Mecanum wheel, 80 mm over its rollers: I need the hub half for the left-hand version. Two identical halves go back to back, and each holds one end of all nine rollers. Quantity: 4,000 halves a year.

Datum is the wheel's axis and middle plane. The roller axles cross that plane at 32.75 mm radius, every 40 degrees, tilted 45 degrees to the wheel's axis as a left-hand helix. Each roller is a barrel 32 mm long, 14.5 mm across in the middle and 11 mm at the ends. It needs two faces square to its 2.5 mm axle, 36.4 mm apart, with room behind for a rivet head of 4.2 mm.

The wheel is driven by a 12 mm hexagon, 8 mm long, with an M4 thread in its end. Loads: 22 N on one roller, 18 N along its axle, 0.75 N m at the hexagon. The wheel may be 40 mm wide. The hub must never touch the floor.

Two like halves mean one mould for this hand. ABS suits the moulding, with walls of about 2.5 mm and draft so that everything draws along the wheel's axis.

Nine teeth carry the roller ends. Each is cored out to a 4 mm lug with a flat back for the rivet. Their tips lie on a 78 mm circle, 1 mm inside the rollers. The axle holes slant at 45 degrees and would need nine slides in the mould, so they are drilled in a jig, 2.6 mm across, along with the 4.5 mm centre hole.

The hexagon socket measures 12.15 mm across flats, in an 18 mm boss. In the outer half the same socket takes the wheel screw's head. Three bosses with pilot holes and three clearance holes let thread-forming screws join the halves, and a 4 mm peg in the other half's hole sets the angle. The half is 18 mm deep, so the wheel is 36 mm wide.

CAD program (CadQuery, mm):

```python
"""Left hub half. z = 0 is the wheel's middle plane. Two like halves go back to back, each one's peg in the other's hole."""

import cadquery as cq
from math import cos, radians, sin, tan

M3_CLEAR = 3.4
M4_CLEAR = 4.5
WHEEL_D = 80
WHEEL_W = 36
ROLLERS = 9
ROLLER_ANGLE = 45
TREAD_D = 14.5
TREAD_L = 32
FLANGE_T = 1
AXLE_HOLE = 2.6
WASHER_T = 0.8
END_PLAY = 0.8  # leaves room for the nylon core to swell in damp air
HUB_WALL, HUB_DRAFT, TOOTH_TIP_D = 2.5, 3, 78
RIM_D = 60  # a millimetre clear of the rollers at both ends of their play
DRUM_D, DRUM_FLARE = 48, 11  # the dished middle
LUG_T, LUG_W, LUG_R, RAMP_ANGLE, RAMP_T, TOOTH_LAND = 4, 8, 3.5, 37, 1.8, 1
SOCKET_AF, SOCKET_BOSS_D, BOSS_H, RIB_T, PIN_DRAFT, ROOT_R = 12.15, 18, 10, 1.6, 0.6, 0.5
HUB_SCREW_R, HUB_SCREW_ANGLE, SCREW_BOSS_D, PILOT_D = 15.5, 30, 6.5, 2.3
PEG_D, PEG_H, PEG_PLAY, PEG_R, PEG_ANGLE = 4, 2.2, 0.15, 17, 120
ROLLER_R = (WHEEL_D - TREAD_D) / 2
CORE_L = TREAD_L + 2 * FLANGE_T
LUG_GAP = CORE_L + 2 * WASHER_T + END_PLAY


def flared(d, top_z, angle, bottom_z=0):
    """A cone from bottom_z up to top_z, where it is d across; it widens upward."""
    height = top_z - bottom_z
    cone = cq.Solid.makeCone(d / 2 - height * tan(radians(angle)), d / 2, height, cq.Vector(0, 0, bottom_z))
    return cq.Workplane(obj=cone)


def tooth_prism(lug, ramp):
    """The vee of one tooth, its two flanks moved inward by lug and ramp, drawn out along the radius."""
    tilt, slope = radians(ROLLER_ANGLE), radians(RAMP_ANGLE)
    along = cq.Vector(sin(tilt), cos(tilt))
    across = cq.Vector(cos(tilt), -sin(tilt))
    rise = cq.Vector(cos(slope), sin(slope))
    tip = along * (LUG_GAP / 2) + across * (LUG_W / 2) + (rise * lug - across * ramp) * (1 / rise.dot(along))
    height = WHEEL_W / 2 + HUB_WALL - tip.y
    return (
        cq.Workplane("YZ", origin=(DRUM_D / 4, 0, 0))
        .polyline([tip, tip + rise * (height / rise.y), tip + across * (height / across.y)])
        .close()
        .extrude(WHEEL_D / 2)
    )


def hub_form():
    """The roller side of a right-hand hub half, still solid: drum, rim and teeth."""
    face = WHEEL_W / 2
    tooth = (
        tooth_prism(0, 0)
        .intersect(flared(TOOTH_TIP_D + 2 * HUB_WALL * tan(radians(HUB_DRAFT)), face + HUB_WALL, HUB_DRAFT))
        .faces("%CONE")
        .edges(">Y")
        .fillet(LUG_R)
        .intersect(cq.Workplane("XY").box(2 * WHEEL_D, 2 * WHEEL_D, 2 * face))
    )
    span = tooth.val().BoundingBox()
    tooth = tooth.intersect(  # blunts the two feather edges
        cq.Workplane("XY")
        .box(2 * WHEEL_D, span.ylen - 2 * TOOTH_LAND, 2 * WHEEL_W)
        .translate((0, (span.ymin + span.ymax) / 2, 0))
    ).val()
    teeth = cq.Workplane("XY").polarArray(0, 0, 360, ROLLERS).eachpoint(lambda loc: tooth.moved(loc))
    return (
        flared(DRUM_D + 2 * face * tan(radians(DRUM_FLARE)), face, DRUM_FLARE)
        .union(flared(RIM_D, face, HUB_DRAFT, face - HUB_WALL))
        .union(teeth)
    )


def roller_place(k):
    """Roller k in its wheel: z along its axle, x away from the wheel's axis."""
    return (
        cq.Location((0, 0, 0), (0, 0, 1), 360 / ROLLERS * k)
        * cq.Location((ROLLER_R, 0, 0))
        * cq.Location((0, 0, 0), (1, 0, 0), -ROLLER_ANGLE)
    )


face, flare = WHEEL_W / 2, tan(radians(DRUM_FLARE))
middle = cq.Workplane("XY")
floor = cq.Workplane("XY", origin=(0, 0, HUB_WALL))
top = cq.Workplane("XY", origin=(0, 0, face))

pocket = (  # cores out a tooth, and lets the axle in
    tooth_prism(LUG_T, RAMP_T)
    .edges("<Z")
    .fillet(ROOT_R)
    .cut(flared(DRUM_D + 2 * (face + HUB_WALL) * flare, face + HUB_WALL, -HUB_DRAFT))
    .val()
)
dish = (
    flared(DRUM_D - 2 * HUB_WALL + 2 * face * flare, face, DRUM_FLARE, HUB_WALL)
    .edges("<Z")
    .fillet(HUB_WALL / 2)
)
hub = hub_form().cut(dish).polarArray(0, 0, 360, ROLLERS).cutEach(lambda loc: pocket.moved(loc))

screw_places = [
    cq.Location((0, 0, 0), (0, 0, 1), HUB_SCREW_ANGLE + 120 * k) * cq.Location((HUB_SCREW_R, 0, 0))
    for k in range(3)
]
boss_sketch = (
    cq.Sketch()
    .circle(SOCKET_BOSS_D / 2)
    .push(screw_places)
    .circle(SCREW_BOSS_D / 2)
    .rect(DRUM_D - 2 * HUB_SCREW_R, RIB_T)
    .reset()
    .clean()
)
bosses = floor.placeSketch(boss_sketch).extrude(BOSS_H - HUB_WALL, taper=1)
socket = (  # takes a 12 mm wheel hexagon
    cq.Workplane("XY", origin=(0, 0, HUB_WALL))
    .polygon(6, SOCKET_AF / cos(radians(30)))
    .workplane(offset=BOSS_H)
    .polygon(6, (SOCKET_AF + 2 * BOSS_H * tan(radians(PIN_DRAFT))) / cos(radians(30)))
    .loft()
)
pilot = flared(PILOT_D + 2 * BOSS_H * tan(radians(PIN_DRAFT)), BOSS_H, PIN_DRAFT).val()
axle_hole = cq.Workplane("XY").cylinder(LUG_T + 1, AXLE_HOLE / 2).val()

hub = (
    hub.union(bosses)
    .cut(socket)
    .pushPoints(screw_places)
    .cutEach(lambda loc: pilot.moved(loc))
    .copyWorkplane(top)
    .polarArray(HUB_SCREW_R, -HUB_SCREW_ANGLE, 360, 3)
    .hole(M3_CLEAR)
    .polarArray(PEG_R, -PEG_ANGLE, 360, 1)
    .hole(PEG_D + PEG_PLAY)
    .pushPoints([(0, 0)])
    .hole(M4_CLEAR)
    .copyWorkplane(middle)
    .polarArray(PEG_R, PEG_ANGLE, 360, 1)
    .circle(PEG_D / 2)
    .extrude(-PEG_H)
    .edges("<Z")
    .chamfer(0.4)
    .pushPoints([roller_place(k) * cq.Location((0, 0, LUG_GAP / 2 + LUG_T / 2)) for k in range(ROLLERS)])
    .cutEach(lambda loc: axle_hole.moved(loc))
)

result = hub.mirror("XZ")
```
